At every stroke the guide bushes of a stamping die leave their ball cages and come back down over them, so each cage needs a stop at the top of its post. The stop lies on the post's flat end, 36 mm across with an M8 thread in its middle, and holds back an aluminium cage sleeve, 39 mm inside and 47 mm outside, that a spring pushes up with about 11 N. A bush with a bore of 47.99 mm passes over it in oil, 23.8 mm of height is free above the post at the bottom of the stroke, and we need forty stops a year.

The stop has to be wider than the cage's bore but narrower than the bush's. A disc of 46 mm does both: it covers (46 - 39) / 2 = 3.5 mm of the sleeve all round and leaves (47.99 - 46) / 2 = 1.0 mm to the bush.

It is turned from C45 and left unhardened, since it bears only about 11 N and nothing runs on it. At 4 mm thick it leaves plenty of the 23.8 mm of height for a screw head.

The central hole is 9 mm for the M8 screw. Even if the disc sits 0.5 mm off centre, it still clears the bush by 0.5 mm. The upper edge has a 1 mm chamfer that helps the returning bush over it. The lower edge stays square, so the whole width is there to stop the sleeve.

The part in CadQuery (millimetres):

```python
"""Cage retainer."""

import cadquery as cq

EDGE = 1
CLEAR = {4: 4.8, 6: 7, 8: 9, 10: 11, 12: 13.5}
RETAINER_D = 46
RETAINER_T = 4

disc = (
    cq.Workplane("XY")
    .circle(RETAINER_D / 2)
    .extrude(RETAINER_T)
    .faces(">Z")
    .chamfer(EDGE)
    .faces(">Z")
    .workplane()
    .hole(CLEAR[8])
)

result = disc
```
